The flat ends of a bingo cage's wire drum must hold back 15 mm balls. This part closes the space round the hub, and ties six rib legs together there.

Distances are from the axle's centreline and, along it, from the drum's middle:

- Hub washer: 14 mm across.
- Next ring outward: 2.2 mm wire, centre radius 32.
- Legs: six 2.2 mm steel wires, roughly radial, with outer faces 45.1 mm from the drum's middle. Two reach the hub; four end at radius 11. Joined crossings sink 0.29 mm.
- No open gap above 12.5 mm.
- Axial room ends 52 mm from the drum's middle.
- With the drum held, the crank can put 380 N mm into this end.

There is one at each end of the drum, so 200,000 a year.

From the hub's edge to the next ring is 23.9 mm, enough for a ball to leave. One circle between them cures that. At 18.5 mm centre radius and in 2.2 mm wire, it leaves 10.4 mm inside and 11.3 mm outside, both under the 12.5 mm limit.

It is rolled from S235 coil at one radius and butt welded shut. A closed ring also lets the two legs that reach the hub drive the four that don't. The whole 380 N mm is only about 20 N at this radius, or 10 N on each of the two driving welds.

The ring lies on the legs' outer faces, where the electrodes can reach it. The four short legs run 7.5 mm past its centre, so each makes a full crossing. Its outer side is 47 mm from the drum's middle, 5 mm inside the room given.

The part in CadQuery (millimetres):

```python
"""First ring. The axle's centreline is z; z = 0 is the ring's own mid-plane, 45.9 mm from the drum's middle."""

import cadquery as cq

wire_d = 2.2
ring_r = 18.5

# The ring nearest the hub, butt welded.
result = (
    cq.Workplane("XZ")
    .center(ring_r, 0)
    .circle(wire_d / 2)
    .revolve(360, (-ring_r, 0, 0), (-ring_r, 1, 0))
)
```
